Two small fans cool the inverter on a servo motor. This part encloses them and turns their air forward into the motor's air plate.

Positions are behind the motor's mounting face; heights are above the shaft axis; all in millimetres.

- The air plate's rear face is at 215. It has a window 56 wide, at heights 92 to 115, and M4 screw points at ±36, height 107.5.
- The fans, 35 square and 10 thick, lie flat at heights 89 to 99, centred at 233.5 and ±18. They blow upward.
- They stand on a carrier that closes the space from below. Its two ears, 7 wide and 10.5 long, rise against the air plate at ±40.
- A cable coupling lies behind the fans, centred at 258.
- The shroud must come off rearward, with the fans left in place.
- Hosing, 40 °C, flame-retardant; 3,000 a year.

The shroud is a light box with no load but its own screws, so it is moulded in flame-retardant PA6 with 30 percent glass, with 2.2 mm walls.

It reaches back to 268 mm, which leaves about 15 mm behind the fans for the coupling. Its roof is at 120 mm, so the air has about 18 mm above the fans in which to turn toward the window.

The floor is open from the front edge to just behind the fans, with 0.5 mm to spare on each side, and widens at the front for the carrier's ears. The shroud can therefore slide off rearward past fans and carrier. The opening's sides lean by 4 degrees, where the mould's halves shut against each other.

Two deep wells run forward from the rear face and end in floors 2.5 mm thick against the air plate. Short M4 screws then clamp only those floors, and the long box isn't squeezed.

CAD program (FreeCAD, mm):

```python
"""Fan shroud."""

import math
import FreeCAD as App
import Part
from FreeCAD import Vector

CLEAR = {3: 3.4, 4: 4.5, 5: 5.5}  # clearance holes
SHUT_OFF = 4  # lean of the faces where a mould's halves shut on each other
DECK = 120
DECK_W = 104
PLATE_BACK = -215
SHROUD_BACK, SHROUD_LOW, SHROUD_R, SHROUD_DRAFT = -268, 89, 5, 1.2
SHROUD_WALL, WELL_AT, WELL_D, WELL_FLOOR = 2.2, (36, 107.5), 8.2, 2.5
FAN = 35
FAN_AT = (-233.5, 18)
CARRIER_SCREW = (40, 92.5)
CARRIER_EAR = (10.5, 7)


def across(spots):
    return [(side * a, b) for a, b in spots for side in (-1, 1)]


WELLS = across([WELL_AT])


def tile(x, inset):
    """The shroud's rounded outline, drawn in by the inset, at one x."""
    half_w, half_h = DECK_W / 2 - inset, (DECK - SHROUD_LOW) / 2 - inset
    radius, middle = SHROUD_R + 1 - inset, (DECK + SHROUD_LOW) / 2
    corners = [
        (half_w - radius, half_h - radius, 0),
        (radius - half_w, half_h - radius, 90),
        (radius - half_w, radius - half_h, 180),
        (half_w - radius, radius - half_h, 270),
    ]
    arcs = []
    for y, z, start in corners:
        angles = [math.radians(start + turn) for turn in (0, 45, 90)]
        arcs.append([Vector(x, y + radius * math.cos(a), middle + z + radius * math.sin(a)) for a in angles])
    edges = []
    for i, arc in enumerate(arcs):
        edges.append(Part.Arc(*arc).toShape())
        edges.append(Part.LineSegment(arc[2], arcs[(i + 1) % 4][0]).toShape())
    return Part.Wire(edges)


def cones(spots, d, start, end, draft):
    """Round pegs along x from one level to another, narrowing by the draft."""
    length = end - start
    tip = d / 2 - length * math.tan(math.radians(draft))
    return [Part.makeCone(d / 2, tip, length, Vector(start, y, z), Vector(1, 0, 0)) for y, z in spots]


def holes(spots, d, start, end):
    return [Part.makeCylinder(d / 2, end - start, Vector(start, y, z), Vector(1, 0, 0)) for y, z in spots]


FAN_SLOT = (FAN_AT[0] - FAN / 2 - 0.5, 2 * FAN_AT[1] + FAN + 1)  # the opening under the shroud: its rear end and width


def shroud_body(inset):
    back = SHROUD_BACK + inset
    narrowing = (PLATE_BACK - back) * math.tan(math.radians(SHROUD_DRAFT))
    body = Part.makeLoft([tile(PLATE_BACK, inset), tile(back, inset + narrowing)], True, True)
    back_edges = [e for e in body.Edges if e.CenterOfMass.x < back + 0.01]
    return body.makeFillet(SHROUD_R - 1 - inset, back_edges)


def shroud_opening():
    """Passes the fans and the carrier's ears; the carrier covers it from below."""
    end, half, lean = FAN_SLOT[0], FAN_SLOT[1] / 2, math.tan(math.radians(SHUT_OFF))
    step, ear = PLATE_BACK - CARRIER_EAR[0] - 0.8, CARRIER_SCREW[0] + CARRIER_EAR[1] / 2 + 0.5
    side = [(end, half), (step, half + lean * (step - end)), (step, ear), (PLATE_BACK, ear + lean * (PLATE_BACK - step))]
    outline = [(x, -y) for x, y in side] + side[::-1]
    points = [Vector(x, y, SHROUD_LOW) for x, y in outline]
    opening = Part.Face(Part.makePolygon(points + points[:1]))
    return opening.extrude(Vector(0, 0, 2 * SHROUD_WALL))


shroud = shroud_body(0).cut(shroud_body(SHROUD_WALL))
shroud = shroud.multiFuse(cones(WELLS, WELL_D + 5.6, SHROUD_BACK + 1, PLATE_BACK, 1)).removeSplitter()
for well in cones(WELLS, WELL_D + 1.8, SHROUD_BACK, PLATE_BACK - WELL_FLOOR, 1):
    shroud = shroud.cut(well)
for hole in holes(WELLS, CLEAR[4], PLATE_BACK - WELL_FLOOR, PLATE_BACK):
    shroud = shroud.cut(hole)
shroud = shroud.cut(shroud_opening())

result = shroud.removeSplitter()
Part.show(result)
```
